- Takes charging current into a robotic mower when it parks. Two per mower, 40,000 a year.
- Lies against a flat plastic underside, with 34 x 20 mm free round the datum, which is the axis of a brass M3 stud with a 4.5 mm flange. The stud carries the current inside.
- A 1.5 mm O-ring round the stud seals on the upper face, between 5 and 8.3 mm diameter.
- A plastic peg, 2.4 mm across and 1 mm long, stands 8 mm from the stud on the long axis.
- A sprung finger, 6 mm wide, presses from below. It lands up to 10 mm off along the long axis and 5 mm off across it.
- 2.7 A at up to 29.4 V.
- The stud's nut is tightened from inside with 0.5 N m.
- Wet grass, rain and hose water.

The finger may land anywhere in a field of 20 x 10 mm, so the plate is 26 x 14 mm and leaves 3 and 2 mm over. Its corners have a 4 mm radius.

It is 1 mm brass: it conducts well, welds to a brass stud and blanks cleanly in one stroke. Nickel plating afterwards keeps the wet face from tarnishing.

There is no hole at the stud. The stud is welded to the upper face, so the O-ring closes on unbroken metal and water has no path along a thread.

The only hole, 2.6 mm across, takes the peg. It stops the plate turning under the nut: 0.5 N m at 8 mm is 62 N, or 26 MPa on the hole's edge. Its rim starts 6.7 mm from the stud's axis, outside the O-ring's 4.15 mm. The peg ends flush with the plate, so the finger slides over it.

CAD program (CadQuery, mm):

```python
"""Contact. Charging contact under the nose"""

import cadquery as cq

CONTACT_SIZE = (26, 14)
CONTACT_R = 4
CONTACT_T = 1
CONTACT_PEG = 8
CONTACT_PEG_D = 2.4

contact = (
    cq.Workplane("XY")
    .box(*CONTACT_SIZE, CONTACT_T, centered=(True, True, False))
    .edges("|Z")
    .fillet(CONTACT_R)
    .cut(
        cq.Workplane("XY")
        .center(-CONTACT_PEG, 0)
        .circle(CONTACT_PEG_D / 2 + 0.1)
        .extrude(CONTACT_T)
    )
)

result = contact
```
